Datum: the front face of a bearing's inner ring; "ahead" is toward the glass.

- Job: carry a suction beam on that bearing, turn it, and pass two vacuum lines through.
- Bearing: bore 80, ten M5 threads on a 97 circle.
- Chain wheel: 6 thick, held by the same ten screws. Torque up to 240 N m.
- Beam plate: back face 51 ahead, 12 thick, bore 35, four M10 screws on a 60 circle, each pulling about 40 kN.
- Vacuum union: its flange comes from behind inside the bearing's bore, face at -5. It has two outlets 7.5 each side of the axis, each with an O-ring round it in the flange, and four M6 screws on a 62 circle, 60 degrees to either side of the line through the outlets.
- Two G1/8 hose tees sit at the beam's front.
- Load: a 250 kg pane 183 ahead. 20 a year.

The pane bends the hub with 250 x 9.81 x 0.183 = 449 N m. On an 80 mm body that is only 9 N/mm2, so light alloy will do and spares the arm some weight. The threads ask for a strong one: 7075-T6, with the M10 holes threaded 22 deep.

A 5 mm spigot centres the hub in the bearing. A flange 112 across and 6 thick lies between bearing and chain wheel, and the ten M5 screws clamp all three. The 80 mm body centres the wheel and ends at 51, where a 35 mm spigot takes the beam.

Torque passes by friction: 0.15 x 4 x 40 kN x 30 mm = 720 N m, three times the need.

Two 6 mm drillings run straight through, 15 apart, and end in G1/8 threads. The hub is turned from 120 mm bar, then drilled, tapped and anodised black.

The model, in build123d:

```python
"""Pane hub. Two drillings take the vacuum from the union's flange to the beam's face"""

from build123d import *

G18, G14, G12 = 9.73, 13.16, 20.96  # pipe threads G1/8, G1/4 and G1/2, ISO 228
PITCH = {5: 0.8, 6: 1, 8: 1.25, 10: 1.5, 12: 1.75, 16: 2, G18: 0.907, G14: 1.337, G12: 1.814}
CLEAR = {5: 5.5, 6: 6.6, 8: 9, 10: 11, 12: 13.5, 16: 17.5}
BREAK = 0.5  # chamfer on turned edges
PLAY = 0.04
YOKE_AHEAD = 57
YOKE_T = 15
TURN_BEARING = (80, 165, 22)
TURN_INNER = 48.5
TURN_SEAT = (TURN_BEARING[1] + 0.15, 2)
TURN_AHEAD = YOKE_AHEAD + YOKE_T - TURN_SEAT[1]
HUB_AHEAD = TURN_AHEAD + TURN_BEARING[2]
HUB_FLANGE_D, HUB_FLANGE_T, HUB_D, HUB_BOLTS, HUB_PILOT, HUB_SPIGOT = 112, 6, 80, 30, 35, 5
HUB_WAY, HUB_WAYS = 6, ((0, -7.5), (0, 7.5))  # one for each vacuum circuit
UNION_BOLTS = 31
BEAM_AHEAD = 143
BEAM_T = 12
DOWN = (Align.CENTER, Align.CENTER, Align.MAX)
FLIP = Rot(180, 0, 0)


def around(radius, count, z=0, phase=0):
    return [Rot(0, 0, phase + 360 * k / count) * Pos(radius, 0, z) for k in range(count)]


def drilled(d, depth, *places):
    with Locations(*places):
        Cylinder(d / 2, depth, align=DOWN, mode=Mode.SUBTRACT)


def tapped(d, depth, *places):
    """Blind threads, with the tap drill's hole three pitches deeper."""
    drilled(d, depth, *places)
    drilled(round(d - PITCH[d], 1), depth + 3 * PITCH[d], *places)


def stepped(start, outside, inside=(), blends=()):
    """Half the section of a turned piece, its outer edges broken. A step is (diameter, to z), or (diameter, diameter, to z) for a cone; a blend is (z, radius) in a shoulder."""

    def side(steps):
        points, z = [], start
        for step in steps:
            points += [Vector(step[0] / 2, z), Vector(step[-2] / 2, step[-1])]
            z = step[-1]
        return [p for p, q in zip(points, [None] + points) if q is None or (p - q).length > 1e-6]

    loop, points = side(outside) + side(inside or [(0, outside[-1][-1])])[::-1], []
    for before, p, after in zip(loop[-1:] + loop, loop, loop[1:] + loop[:1]):
        a, b = p - before, after - p
        sharp = p.X > 0 and a.normalized().cross(b.normalized()).Z > 0.9 and min(a.length, b.length) > 1.9 * BREAK
        points += [p - a.normalized() * BREAK, p + b.normalized() * BREAK] if sharp else [p]
    with BuildSketch(Plane.XZ) as half:
        Polygon(*points, align=None)
        for z, radius in blends:
            root = min((p for p in side(outside) if p.Y == z), key=lambda p: p.X)
            fillet(half.vertices().sort_by_distance(root)[0], radius)
    return half.sketch


ROTOR_SCREWS = [Rot(0, 0, turn) * Pos(UNION_BOLTS, 0) for turn in (30, 150, 210, 330)]  # a key reaches them from behind, beside the arm that keeps the union's fixed half from turning

high, back = BEAM_AHEAD - HUB_AHEAD, Pos(0, 0, -HUB_SPIGOT)
mouths = [(x, y, high + BEAM_T) for x, y in HUB_WAYS]
with BuildPart() as hub:
    revolve(stepped(-HUB_SPIGOT, [(TURN_BEARING[0] - PLAY, 0), (HUB_FLANGE_D, HUB_FLANGE_T), (HUB_D, high), (HUB_PILOT - PLAY, high + BEAM_T)]), Axis.Z)
    tapped(G18, 9, *mouths)
    drilled(HUB_WAY, HUB_SPIGOT + high + BEAM_T, *mouths)
    tapped(6, 13, *[back * at * FLIP for at in ROTOR_SCREWS])
    drilled(CLEAR[5], HUB_FLANGE_T, *around(TURN_INNER, 10, HUB_FLANGE_T))
    tapped(10, 22, *around(HUB_BOLTS, 4, high, 45))

result = hub.part
```
